A wearer presses this button on the back of a prosthetic hand to calibrate its muscle sensors. It passes a fingertip's push to a small switch on the board below.

All heights are from the board, on the switch's axis. The switch body ends at 3.5 mm. Its round stem is 3.5 mm across, ends at 5 mm, moves 0.25 mm and needs 3.6 N. The hand's cover has a 6 mm hole there. Its curved outer skin is about 10 mm up and its wall is 1.7 mm thick. The next button is 11 mm away.

The button should be found by touch, yet hardly show. It must not fall out if it comes off the stem, and must go in before the cover is fitted. Expect sweat and dust. 20 a year.

The button fills the height between stem and skin. Its 5.4 mm shaft leaves 0.3 mm a side in the cover's hole, so it doesn't bind when pressed off centre. The top copies the cover's curve and stands 0.8 mm proud: a finger finds it, and it barely breaks the outline.

At the bottom a 7.4 mm flange runs from 4 to 7 mm above the board. It can't pass the 6 mm hole, so the cover traps the button even when it is loose. The flange starts 0.5 mm above the switch body, twice the switch's travel, so it never bottoms.

A 3.45 mm hole, 1 mm deep, presses onto the 3.5 mm stem, with a lead-in to start it. That needs no glue or clip. Powder printing can't hold a 0.05 mm press, so the hole is printed about 0.3 mm small and brought to 3.45 mm with a flat-ended reamer.

PA12 powder printing suits a curved top that is different for each place on the hand, and 3.6 N hardly stresses it.

CAD program (FreeCAD, mm):

```python
"""Calibrate button, drawn where it lies in the hand.

The board's face is at x = -16.5 and the switch's axis at y = 64, z = 12; up from the board is -X.
"""

import math
import FreeCAD as App
import Part
from FreeCAD import Vector

LEAD_IN = 0.3
TIGHT = -0.05
PLATE = (21, 30)
PALM_ROWS = ((PLATE[1], -22, 17, -28.5, 28.5, -3, 0, 2.7, 2.9, 2.9, 2.7, 0),
             (42, -26, 24, -36, 36, 0, -2, 3.8, 2.6, 2.9, 3.2, 0),
             (52, -28, 27, -41, 42, 2, -4, 5, 2.45, 3, 3.6, 0.01),
             (61, -28, 28, -43.5, 46, 3, -6, 6, 2.45, 3, 3.8, 0.04),
             (71, -26.5, 26.5, -44, 44, 4, -7, 6, 2.5, 3.1, 4, 0.09),
             (86, -24, 23, -44, 43.5, 4, -7, 6, 2.55, 3.2, 4, 0.2),
             (103, -20, 19, -43.5, 44, 4, -7, 6, 3.1, 3.4, 4, 0.32),
             (113, -14.5, 17, -43.5, 44, 4, -7, 6, 4.5, 4.5, 4, 0.36),
             (124, -10, 16, -43.5, 44, 4, -7, 6, 5, 5, 4, 0.36))
SLANT_PIVOT = 35
BOARD_X, BOARD_T = -15.3, 1.2  # hand board; the buttons' places on it are (y, z)
BUTTONS, BUTTON_RISE, BUTTON_D = ((64, 12), (64, 1), (64, -10)), 0.8, 5.4
TACT_H = 5
TACT_STEM = 3.5


def blend(rows, at):
    """The row at that place, on smooth curves through the given rows that never overshoot."""
    rates = [[(v - u) / (b[0] - a[0]) for u, v in zip(a, b)] for a, b in zip(rows, rows[1:])]
    slopes = [rates[0], *([2 * p * q / (p + q) if p * q > 0 else 0 for p, q in zip(a, b)] for a, b in zip(rates, rates[1:])), rates[-1]]
    k = sum(at > row[0] for row in rows[1:-1])
    h = rows[k + 1][0] - rows[k][0]
    t = (at - rows[k][0]) / h
    return [(1 + 2 * t) * (1 - t) ** 2 * a + t * (1 - t) ** 2 * h * p + t * t * (3 - 2 * t) * b + t * t * (t - 1) * h * q
            for a, b, p, q in zip(rows[k], rows[k + 1], slopes[k], slopes[k + 1])]


def steps(first, last, count):
    return [first + (last - first) * k / count for k in range(count + 1)]


def polar(r, angle):
    return Vector(r * math.cos(math.radians(angle)), r * math.sin(math.radians(angle)), 0)


def oval(angle, fullness):
    """A point of the unit superellipse: fullness 2 is a circle, 6 nearly a square."""
    p = polar(1, angle)
    return p * (1 / (abs(p.x) ** fullness + abs(p.y) ** fullness) ** (1 / fullness))


def hoop(point, at, count=48):
    """The closed section of a skin at one place along it."""
    curve = Part.BSplineCurve()
    curve.interpolate(Points=[point(at, 180 + 360 * k / count) for k in range(count)],
                      PeriodicFlag=True, Parameters=[float(k) for k in range(count + 1)])
    return Part.Wire([curve.toShape()])


def palm_point(y, angle):
    row = blend(PALM_ROWS, y)
    back, front, low, high = row[1:5]
    x, z, p = row[5], row[6], oval(angle, row[7 + int(angle % 360 // 90)])
    x, z = x + p.x * (front - x if p.x > 0 else x - back), z + p.y * (high - z if p.y > 0 else z - low)
    return Vector(x, y + row[11] * (z - SLANT_PIVOT), z)


def palm_body():
    sections = [hoop(palm_point, y) for y in steps(PALM_ROWS[0][0], PALM_ROWS[-1][0], 18)]
    return Part.makeLoft(sections, True, False, False, 8)


def rod(d, span, at, way):
    """A cylinder along way, between two distances from at."""
    return Part.makeCylinder(d / 2, max(span) - min(span), at + way * min(span), way)


def bore(d, span, at, way):
    """A pin's hole, with a lead-in at the first end of its span."""
    lead_in = Part.makeCone(d / 2 + LEAD_IN, d / 2 - 0.1, LEAD_IN + 0.1,
                            at + way * span[0], way * (span[1] - span[0]))
    return rod(d, span, at, way).fuse(lead_in)


y, z = BUTTONS[0]
place = Vector(BOARD_X - BOARD_T, y, z)
up = Vector(-1, 0, 0)

button = rod(BUTTON_D, (TACT_H, 20), place, up)
button = button.fuse(rod(BUTTON_D + 2, (TACT_H - 1, TACT_H + 2), place, up)).removeSplitter()  # trapped under the shell
button = button.cut(bore(TACT_STEM + TIGHT, (TACT_H - 1, TACT_H), place, up))
button = button.common(palm_body().translated(Vector(-BUTTON_RISE, 0, 0)))

result = button.removeSplitter()
Part.show(result)
```
